Main frame of a 65 g racing quadcopter. Datum: plate centre, nose towards -Y.

- Four motors stand on a 100 mm circle at 45, 135, 225 and 315 degrees. Each has three M1.6 screws on an 8 mm circle, one pointing outward, and a 2.9 mm clip turning below its foot.
- Board stack: four M2 screws on a 16 x 16 mm square.
- Camera mount: two 1.9 mm pegs at x ±6.5, y -22.
- A 17 mm wide battery hangs below, held by a 10 mm strap round the plate at y 0.
- A power socket 10.2 mm wide sits at x -3.7, from y 24 to 33.4, held by a cable tie 2.5 x 1 mm at y 26.5.
- Propellers of 50.8 mm blow down past the plate.
- 30 N up or down at any motor must leave no permanent bend. Overload must not make splinters.
- 500 a year, no tooling bill.

The 30 N at a motor decides this plate. Each arm is 4 mm wide, which covers little of the propeller's stream, and 2 mm thick. Over the 34 mm from motor to root the stress is 30 x 34 / 2.67 = 380 MPa. 7075-T6 yields near 500 MPa and bends before it breaks; 6061-T6 would take a set.

Everything lies in one plane, so the plate is laser-cut from sheet and needs no tool. Each arm ends in a pad with a lobe round every screw and a 3.6 mm hole that clears the turning clip. Fillets of 6 mm ease the arm into the pad.

The waist is as wide as the battery, so the strap runs straight down on the left; on the right it slants out over the pack's balance plug. Between the arm roots it keeps 10 mm of straight edge, the strap's width. Three windows lighten the body. The socket's tie passes round the tail's edge and through a slot; a mirrored second slot lets the plate lie either way up.

The model, in build123d:

```python
"""Bottom plate."""

import math
from build123d import *

DIAGONAL = 100
PLATE_T = 2
ARM_W = 4
BODY_HALF, SHOULDER_Y = 10.3, 12
NOSE_Y, NOSE_HALF, NOSE_DIP = -28, 9.3, 1.5
TAIL_Y, TAIL_HALF, TAIL_CROWN = 29, 8.3, 2
PAD_R, LOBE_R, TIP_LOBE, SIDE_LOBE = 4.5, 3, 4.3, 3.6
CLIP_HOLE = 3.6  # room for the shaft's clip
WINDOWS = [(8, -23.5, -8), (10, -4.5, 4.5), (8, 8, 22.5)]  # lightening windows: width, front and back
STACK_PITCH = 16
STACK_HOLE = 2.2
BOLT_CIRCLE = 8
MOTOR_SCREW_HOLE = 1.8
PEG_PITCH = 13
PEG_Y = -22
BATTERY_W = 17
XT30_W = 10.2
SOCKET_X = -3.7
BAND_T = 1
BAND_Y = 26.5
BAND_SLOT_W = 1.6
BAND_SLOT_L = 3.6


def polar(radius, angle):
    return radius * math.cos(math.radians(angle)), radius * math.sin(math.radians(angle))


def corners(sketch, test):
    return [v for v in sketch.vertices() if test(abs(v.X), v.Y)]


waist = BATTERY_W / 2  # the strap runs straight down from it
side = [(NOSE_HALF, NOSE_Y), (BODY_HALF, -SHOULDER_Y), (waist, -STACK_PITCH / 2), (waist, STACK_PITCH / 2), (BODY_HALF, SHOULDER_Y), (TAIL_HALF, TAIL_Y)]
with BuildPart() as plate:
    with BuildSketch() as outline:
        with BuildLine():
            Polyline([(-x, y) for x, y in reversed(side)] + [(-4, NOSE_Y), (0, NOSE_Y + NOSE_DIP), (4, NOSE_Y)] + side)
            ThreePointArc(side[-1], (0, TAIL_Y + TAIL_CROWN), (-TAIL_HALF, TAIL_Y))
        make_face()
        fillet(corners(outline, lambda x, y: x > 6 and abs(y) > 25), 2.5)
        fillet(corners(outline, lambda x, y: x < 5 and y < -25), 5)
        # Four arms, each ending in a pad with a lobe under every foot of the motor
        with PolarLocations(DIAGONAL / 4, 4, 45):
            Rectangle(DIAGONAL / 2, ARM_W)
        with PolarLocations(DIAGONAL / 2, 4, 45):
            Circle(PAD_R)
            with Locations((TIP_LOBE, 0), polar(SIDE_LOBE, 120), polar(SIDE_LOBE, -120)):
                Circle(LOBE_R)
        fillet(corners(outline, lambda x, y: x > 20 and math.hypot(x, y) < DIAGONAL / 2 - LOBE_R and abs(x - abs(y)) < ARM_W), 6)
        fillet(corners(outline, lambda x, y: abs(math.dist((x, abs(y)), polar(DIAGONAL / 2, 45)) - PAD_R) < 0.01), 2.5)
        fillet(corners(outline, lambda x, y: abs(y) < 15), 1.6)
        for width, front, back in WINDOWS:
            with Locations((0, (front + back) / 2)):
                RectangleRounded(width, back - front, 2, mode=Mode.SUBTRACT)
        # The power socket's tie passes round the tail's edge and through the farther slot, whichever way up the plate lies
        with Locations((0, BAND_Y)), GridLocations(2 * SOCKET_X + XT30_W + BAND_T, 0, 2, 1):
            RectangleRounded(BAND_SLOT_W, BAND_SLOT_L, 0.5, mode=Mode.SUBTRACT)
    extrude(amount=PLATE_T)
    with GridLocations(STACK_PITCH, STACK_PITCH, 2, 2):
        Hole(STACK_HOLE / 2)
    with Locations((0, PEG_Y)), GridLocations(PEG_PITCH, 0, 2, 1):
        Hole(STACK_HOLE / 2)
    with PolarLocations(DIAGONAL / 2, 4, 45):
        Hole(CLIP_HOLE / 2)
        with PolarLocations(BOLT_CIRCLE / 2, 3):
            Hole(MOTOR_SCREW_HOLE / 2)

result = plate.part
```
